- Two of these serve as middle stages in a timer's reduction train; each stage slows the motion five times.
- Datum: the gear's own axis, with Z = 0 at its underside.
- Runs on a fixed 1.0 mm steel arbor.
- Driven by an acetal pinion with 10 teeth, module 0.3, 20 degrees, shifted +0.35, on 9.0 mm centres, reaching from below Z 0 to Z 1.7.
- Drives an acetal wheel with 50 teeth, module 0.3, shifted -0.35, also on 9.0 mm centres, from Z 1.8 to 3.3.
- The next gear on the same arbor starts at Z 3.6.
- At most 3.3 rpm, all day for years, without grease. The worst load is 0.7 N at the output teeth.
- One million a year.

Five to one on 9.0 mm centres at module 0.3 gives a 50-tooth wheel and a 10-tooth pinion, moulded as one piece. Both neighbours are acetal, so this gear is nylon 6: unlike plastics run better together when dry.

Ten teeth are few, so the pinion is shifted outward by 0.35 module to thicken its roots. The wheel is shifted inward by as much, which keeps the centres at 9.0 mm. At 0.7 N a pinion tooth sees roughly 0.7 / (1.5 x 0.3 x 0.2) = 8 MPa.

The wheel is 1.5 mm thick, which leaves 0.3 mm below the driven wheel. The pinion runs on to Z 3.5, so it covers that wheel's whole face and leaves 0.1 mm of end play under the next gear. The bore is 1.1 mm, with 0.68 mm of wall left under the pinion's teeth.

The part in CadQuery (millimetres):

```python
"""Nylon gear."""

from math import acos, cos, degrees, radians, sin, tan
import cadquery as cq

PLAY = 0.1
MODULE = 0.3
PINION = 10
WHEEL = 50
PRESSURE_ANGLE, SHIFT, BACKLASH = 20, 0.35, 0.2
ADDENDUM = 0.9
BORE = 1.1
FACE = 1.5
LEVEL = 1.8


def polar(radius, angle):
    return radius * cos(radians(angle)), radius * sin(radians(angle))


def gear_plan(module, teeth, z=0, facing=90, addendum=ADDENDUM):
    """Involute teeth. A pinion has a tooth at the angle facing, a wheel a gap."""
    shift, facing = (SHIFT, facing) if teeth == PINION else (-SHIFT, facing + 180 / teeth)
    pitch, pressure = module * teeth / 2, radians(PRESSURE_ANGLE)
    base, root, tip = pitch * cos(pressure), pitch + module * (shift - 1.25), pitch + module * (shift + addendum)
    involute = lambda angle: degrees(tan(angle) - angle)
    half = 90 / teeth + degrees((2 * shift * tan(pressure) - BACKLASH / 2) / teeth) + involute(pressure)
    flank = [(r, half - involute(acos(base / r))) for r in (base, (base + tip) / 2, tip)]
    foot = flank[0][1]
    plan = cq.Workplane("XY", origin=(0, 0, z)).moveTo(*polar(root, facing - foot))
    for k in range(teeth):
        middle = facing + k * 360 / teeth
        rise, fall = ([polar(r, middle + way * a) for r, a in flank] for way in (-1, 1))
        if k > 0:
            plan = plan.lineTo(*polar(root, middle - foot))
        plan = (
            plan.lineTo(*rise[0])
            .threePointArc(rise[1], rise[2])
            .lineTo(*fall[2])
            .threePointArc(fall[1], fall[0])
            .lineTo(*polar(root, middle + foot))
        )
    return plan.close()


height = 2 * LEVEL - PLAY

wheel = gear_plan(MODULE, WHEEL).extrude(FACE)
pinion = gear_plan(MODULE, PINION, z=FACE).extrude(height - FACE)

result = wheel.union(pinion).faces(">Z").workplane(origin=(0, 0, 0)).hole(BORE)
```
